The lower leg of a small humanoid carries the knee drive and ends at the ankle.

Datum: the knee axis, in the leg's middle plane. Positions are (forward, down) in mm.

- Knee drive, fixed to this part: reaches 39.1 forward. With spacers on its flanges it is 41.3 wide. M2.5 nuts at (36.3, ±8.5), (12.8, 15) and (29.8, 15) on both sides; up to 2.8 N m.
- The thigh ends in 2 mm cheeks, 41.5 apart inside, rounded to radius 11 about the knee. The leg must be no wider there.
- Ankle axis at (19.8, 85.7): discs with outer faces 41.5 apart, eight M2 threads on a 16 circle, an 8 boss on one. That one drives with up to 2.8 N m. The other holds a bearing, whose 11.2 flange this part keeps in; the bearing's 7.4 cap and screw stand 2.7 out of the disc and turn with the ankle unit.
- A cross bar, 41.3 long, with M2.5 threads in its ends, at (32.5, 33).
- The ankle unit swings ±60° between the sides. Apart from the bar, nothing may cross within 69 of its axis.
- Quantity: 20 a year.

To keep the leg no wider at the knee, the shin's cheeks lie in the same planes as the thigh's and stop before the knee axis. Their slanted upper edge passes 14.7 mm from it, 3.7 mm clear of the thigh's rounded ends. The drive's case carries the load across that gap, held by four screws on each side.

The part is a U in 2 mm 5052-H32, laser-cut and folded, 41.5 mm inside, so drive and spacers slide in with 0.1 mm at each side. The only plate across it is in front of the drive, 2.4 mm from its end and just over 70 mm from the ankle. Lower down the cross bar ties the cheeks. Screw holes next to the front bend, 1.9 mm from it at the edge, are drilled after folding.

One cheek takes the ankle's 2.8 N m. At the lowest pair of slots it is 23.7 mm wide with 12.7 mm of metal: 2,800 × 11.9 / 1,580 mm⁴ = 21 MPa. The slots, a triangle and the plate's 28 × 18 mm window save weight.

CAD program (FreeCAD, mm):

```python
"""Shin. Two cheeks and the windowed knee plate. Origin on the knee axis."""

import math
import FreeCAD as App
import Part
from FreeCAD import Vector

SHIN_L = 88
THICK = 2
M2_HOLE = 2.2
M25_HOLE = 2.7
HOLE_PITCH, HOLE_X, HOLE_FIRST, HOLE_END = 17, 15, 4.2, 36.3
SIDE_ROWS = [HOLE_FIRST - k * HOLE_PITCH for k in range(3)]
HORN_PCD = 16
HORN_Z = 20.75
BOSS_D = 8
BOSS_HOLE = BOSS_D + 0.2
LINK_R = 11
SHIN_RAKE = 13
SHIN_END = (SHIN_L * math.sin(math.radians(SHIN_RAKE)), SHIN_L * math.cos(math.radians(SHIN_RAKE)))
SHIN_FRONT, SHIN_PLATE, SHIN_WINDOW = 43.5, (-12.5, 19), (28, 18)
SHIN_SLOTS = [(16, 27, 5.5, 8), (15.5, 46, 5.5, 15), (15.5, 67, 5.5, 13), (27.5, 24.5, 6, 8), (27, 48, 6, 14), (25.7, 67, 5.5, 13)]
SHIN_TRIANGLE = [(32, -4), (17.5, 10.5), (32, 10.5)]
SHIN_BAR_AT = (32.5, 33)
X = Vector(1, 0, 0)
Y = Vector(0, 1, 0)
Z = Vector(0, 0, 1)


def contour(corners, r=0, closing=None):
    """A polygon plate; a corner (x, y, radius) has its own radius, the others have r.
    A closing edge takes the place of the line from the last corner to the first."""
    points = [Vector(c[0], c[1], 0) for c in corners]
    bends = []
    for i, corner in enumerate(corners):
        p = points[i]
        radius = corner[2] if len(corner) > 2 else r
        if not radius:
            bends.append((p, None, p))
            continue
        a = (points[i - 1] - p).normalize()
        b = (points[(i + 1) % len(points)] - p).normalize()
        half = a.getAngle(b) / 2
        reach = radius / math.tan(half)
        middle = p + (a + b).normalize() * (radius / math.sin(half) - radius)
        bends.append((p + a * reach, middle, p + b * reach))
    edges = []
    for i, (start, middle, end) in enumerate(bends):
        if i == 0 and closing:
            edges.append(closing)
        else:
            edges.append(Part.LineSegment(bends[i - 1][2], start).toShape())
        if middle:
            edges.append(Part.Arc(start, middle, end).toShape())
    return Part.Face(Part.Wire(edges)).extrude(Z * THICK)


def window(x, y, w, h, r=2):
    x0, x1, y0, y1 = x - w / 2, x + w / 2, y - h / 2, y + h / 2
    return contour([(x0, y0), (x1, y0), (x1, y1), (x0, y1)], r)


def holes(places, d):
    return [Part.makeCylinder(d / 2, THICK, Vector(x, y, 0)) for x, y in places]


def on_circle(angles, toward=0, centre=(0, 0)):
    return [(centre[0] + HORN_PCD / 2 * math.cos(math.radians(toward + a)), centre[1] + HORN_PCD / 2 * math.sin(math.radians(toward + a))) for a in angles]


def horn_holes(centre=(0, 0), bore=BOSS_HOLE):
    return holes([centre], bore) + holes(on_circle(range(0, 360, 45), 22.5, centre), M2_HOLE)


def tangent(point, centre, r, hand):
    """Where a line from the point touches the circle."""
    dx, dy = point[0] - centre[0], point[1] - centre[1]
    a = math.atan2(dy, dx) + hand * math.acos(r / math.hypot(dx, dy))
    return centre[0] + r * math.cos(a), centre[1] + r * math.sin(a)


SHIN_SCREWS = [(HOLE_END, -HOLE_PITCH / 2), (HOLE_END, HOLE_PITCH / 2), (-SIDE_ROWS[2], HOLE_X), (-SIDE_ROWS[1], HOLE_X)]

t, (top, bottom) = THICK, SHIN_PLATE
front, back = SHIN_FRONT - 2 * t, SHIN_END[0] - LINK_R

# Cheek, drawn as (forward, down)
touch = tangent((front, bottom), SHIN_END, LINK_R, 1)
link_end = Part.Arc(
    Vector(touch[0], touch[1], 0),
    Vector(SHIN_END[0], SHIN_END[1] + LINK_R, 0),
    Vector(back, SHIN_END[1], 0),
).toShape()
cheek = contour([(back, SHIN_END[1]), (back, 12, 2), (33.5, top, 2), (front, top), (front, bottom), touch], closing=link_end)
openings = horn_holes(SHIN_END) + holes([*SHIN_SCREWS, SHIN_BAR_AT], M25_HOLE)
openings += [window(*slot, 1.5) for slot in SHIN_SLOTS]
openings.append(contour(SHIN_TRIANGLE, 1.2))
cheek = cheek.cut(openings)
leg_plane = App.Placement(X * HORN_Z, App.Rotation(Y * -1, Z * -1, X, "ZXY"))
cheek = cheek.transformed(leg_plane.toMatrix())

# A right-angle bend between the cheek and the knee plate
fold = Part.makeCylinder(2 * t, bottom - top, Vector(0, 0, 0), Z, 90)
fold = fold.cut(Part.makeCylinder(t, bottom - top))
fold.rotate(Vector(0, 0, 0), Z, -90)
fold.translate(Vector(HORN_Z - t, -front, -bottom))
side = cheek.fuse(fold)

# Knee plate
plate = Part.makeBox(2 * (HORN_Z - t), t, bottom - top, Vector(t - HORN_Z, -SHIN_FRONT, -bottom))
opening = window(0, -(top + bottom) / 2, *SHIN_WINDOW)
opening.rotate(Vector(0, 0, 0), X, 90)
opening.translate(Y * (t - SHIN_FRONT))
plate = plate.cut(opening)

result = plate.multiFuse([side, side.mirror(Vector(0, 0, 0), X)]).removeSplitter()
Part.show(result)
```
